The body of a servo motor joins two end pieces 270 mm apart, holds the stator and sheds about 150 W; 2,000 are needed a year. Measured from its rear end, a stator 100.16 mm across (−0.02/+0.08) sits from 114 to 234 mm and must resist 37 N m with the body at 110 °C; 100.98 mm spigots enter both ends by 8 mm; M5 tie bolts run full length at ±52 and ±29.5 mm from the axis; and a 28 mm square connector sits on a flat 57.5 mm above the axis, 23 mm along and 11.3 mm left seen from the front, with M3 screws at ±11.3 mm and an 18 mm lead bush with a 20.8 mm collar. The bay is 120 mm wide, and a 6 mm key must pass straight along at 45°, 57.5 mm from the axis.

Tie bolts, key ways and cooling surfaces all run full length, so I extrude the section in 6063-T6 and machine only the end faces, the bores and the connector's holes.

A cross 115 mm over its arms puts the bolts in the arm corners. R53.8 waists between the arms clear the key. The bolt ways are 6 mm, as extruded: 101 H7 end bores centre the end pieces, so the ways need no accuracy. Five flutes on each side and underneath add cooling surface.

The stator seat is 100 H6, for 0.118 to 0.24 mm of interference. At 110 °C aluminium outgrows the iron by about 0.10 mm, so the loosest pair keeps about 0.02 mm. The rear bore stays at 98.6 mm, which leaves a step at 114 mm for the hot housing to stop on. The wall over the seat is 3.8 mm at the waists. The M3 threads are blind, 4.8 mm deep, and don't open into the motor.

The part in build123d (millimetres):

```python
"""Housing, forward along z from its rear end, with y up. CORE_AT and POWER_AT count from the outer face of the rear end piece, PLATE_T further back."""

import math
from build123d import *

FRAME = 115
ARM = 72  # width of the four arms of the cross
WAIST_R = 57.2  # default of cross_outline; the housing's own arcs between the arms are HOUSING_WAIST_R
NOOK_R = 3.2  # where arc and arm meet
TIE_X, TIE_Y = 52, 29.5
TIES = [(i * TIE_X, j * TIE_Y) for i in (1, -1) for j in (1, -1)]
REGISTER_D, SPIGOT_L = 101, 8
LEAD_IN = 0.5
PLATE_T = 10
HOUSING_L = 270
HOUSING_CORNER = 1.5
HOUSING_WAIST_R = 53.8  # a 6 mm key or bit lies along it, straight in line with a mounting screw
HOUSING_BORE = 98.6  # as extruded
TIE_WAY = 6  # as extruded: the tie bolts pass whatever the profile's scatter and twist, and the spigots alone centre the ends
REGISTER_L = SPIGOT_L + 0.5
GROOVE_X, GROOVE_W, GROOVE_DEPTH = 28.6, 4, 10
FLUTE_W, FLUTE_PITCH, FLUTES, FLUTE_FLOOR_R = 5, 9, 5, 54  # cooling flutes of the sides and the underside
BUSH_D = 18
BUSH_COLLAR = 21
BUSH_COLLAR_T = 1.5
CORE_AT = 124
STATOR_SEAT = 100
POWER_X = 11.3
POWER_AT = 33
POWER_SCREW = 11.3
POWER_SCREWS = [(i * POWER_SCREW, j * POWER_SCREW) for i in (1, -1) for j in (1, -1)]
POWER_TAP = 4.8
BELOW = (Align.CENTER, Align.CENTER, Align.MAX)


def turned(points):
    """A solid of revolution about z from (radius, z) corners."""
    with BuildPart() as body:
        with BuildSketch(Plane.XZ):
            with BuildLine():
                Polyline(*points, close=True)
            make_face()
        revolve(axis=Axis.Z)
    return body.part


def drill_depth(d, depth):
    """Full-diameter depth of the drilled hole under a thread of that depth."""
    return depth + {2.5: 0.9, 3: 1, 4: 1.5, 5: 1.8, 8: 3}[d]


TAP_DRILL = {2.5: 2.05, 3: 2.5, 4: 3.3, 5: 4.2, 6: 5, 8: 6.8}


def tapped(d, depth):
    """A blind tapped hole from z = 0 downward, with the drill's point under it."""
    r, drilled = TAP_DRILL[d] / 2, drill_depth(d, depth)
    return turned([(0, 0), (d / 2, 0), (d / 2, -depth), (r, -depth), (r, -drilled), (0, -drilled - r / math.tan(math.radians(70)))])


def sharp_corners(sketch):
    """The vertices of a sketch in the making at which its outline kinks."""
    found = []
    for v in sketch.vertices():
        ways = [e.tangent_at(k) for e in sketch.edges() for k in (0, 1) if (e.position_at(k) - Vector(v)).length < 1e-4]
        if len(ways) == 2 and abs(ways[0].dot(ways[1])) < 0.999:
            found.append(v)
    return found


def cross_outline(corner, waist=WAIST_R, high=FRAME):
    with BuildSketch() as cross:
        RectangleRounded(FRAME, ARM, corner)
        RectangleRounded(ARM, high, corner)
        Circle(waist)
        fillet(sharp_corners(cross), NOOK_R)
    return cross.sketch


def housing_section():
    with BuildSketch() as section:
        add(cross_outline(HOUSING_CORNER, HOUSING_WAIST_R))
        with Locations(*[(i * GROOVE_X, j * FRAME / 2) for i in (1, -1) for j in (1, -1)]):
            SlotOverall(2 * GROOVE_DEPTH, GROOVE_W, rotation=90, mode=Mode.SUBTRACT)
        for side in (0, 180, 270):
            for k in range(FLUTES):
                across = (k - FLUTES // 2) * FLUTE_PITCH
                floor = math.sqrt(FLUTE_FLOOR_R**2 - across**2)
                with Locations(Rot(Z=side) * Pos(FRAME / 2 + FLUTE_W, across)):
                    SlotOverall(2 * (FRAME / 2 + FLUTE_W - floor), FLUTE_W, mode=Mode.SUBTRACT)
        fillet(sharp_corners(section), 0.6)
        Circle(HOUSING_BORE / 2, mode=Mode.SUBTRACT)
        with Locations(*TIES):
            Circle(TIE_WAY / 2, mode=Mode.SUBTRACT)
    return section.sketch


r, seat, lead = REGISTER_D / 2, STATOR_SEAT / 2, 2 * LEAD_IN
with BuildPart() as housing:
    extrude(housing_section(), HOUSING_L)
    add(turned([(0, 0), (r + LEAD_IN, 0), (r, lead), (r, REGISTER_L), (0, REGISTER_L)]), mode=Mode.SUBTRACT)
    add(turned([(0, HOUSING_L), (r + LEAD_IN, HOUSING_L), (r, HOUSING_L - lead), (r, HOUSING_L - REGISTER_L), (seat, HOUSING_L - REGISTER_L - lead),
                (seat, CORE_AT - PLATE_T), (0, CORE_AT - PLATE_T)]), mode=Mode.SUBTRACT)
    with Locations(Plane((-POWER_X, FRAME / 2, POWER_AT - PLATE_T), x_dir=(1, 0, 0), z_dir=(0, 1, 0))):
        Cylinder(BUSH_D / 2, FRAME / 4, align=BELOW, mode=Mode.SUBTRACT)
        Cylinder(BUSH_COLLAR / 2, BUSH_COLLAR_T, align=BELOW, mode=Mode.SUBTRACT)
        with Locations(*POWER_SCREWS):
            add(tapped(3, POWER_TAP), mode=Mode.SUBTRACT)

result = housing.part
```
